- Forms the sealing rim inside the top of a sheet-steel control box on a factory cart.
- The box measures 415.4 x 445.4 inside its four upright walls.
- The lid is 2.28 sheet. It seats on the walls' top edges and will be drilled to match this part.
- Between lid and rim lies a foam strip, 16 wide and 4 thick, squeezed to 2.8.
- Lid screws: M5 x 12, set in threadlocker, which also seals their threads.
- After the box is welded, a mounting plate of 376 x 404 must go in flat from above.
- Dust and splashes must stay out.
- 40 boxes a year.

The foam needs a flat, unbroken seat as wide as itself. A ring 16 wide gives that and leaves an opening of 383 x 413, so the mounting plate passes with 7 to spare one way and 9 the other. A wider rim would soon block it.

The ring is cut in one piece from 6.35 S235. Four welded flats would save plate, but they would put a joint under the gasket at every corner. It fills the box's inside and is welded in 2.8 below the walls' edges, so the lid stops on the walls and cannot crush the foam. The seam runs all round its underside, as a bead on top would lie under the foam.

Eight M5 threads, at the corners and mid-sides, keep the screws no more than 215 apart. Each screw passes 5 of lid and foam and has 7 left, which fills the 6.35 thickness with thread. The threads open into the box inside the foam's outer edge, so the threadlocker must be renewed whenever the lid has been off.

The part in CadQuery (millimetres):

```python
"""Lid frame. Seam-welded into the top of the box; it carries the gasket and the lid's screws."""

import cadquery as cq

TAB_T = 6.35
SHEET = 2.28
BOX_W = 450
BOX_L = 420
RIM_W = 16
RIM = (BOX_L - 2 * SHEET, BOX_W - 2 * SHEET)
LID_SCREWS = [(a * (RIM[0] - RIM_W) / 2, b * (RIM[1] - RIM_W) / 2) for a in (-1, 0, 1) for b in (-1, 0, 1) if a or b]

thickness = TAB_T
hole = 5

length, width = RIM

result = (
    cq.Workplane("XY")
    .rect(length, width)
    .rect(length - 2 * RIM_W, width - 2 * RIM_W)
    .pushPoints(LID_SCREWS)
    .circle(hole / 2)
    .extrude(thickness / 2, both=True)
)
```
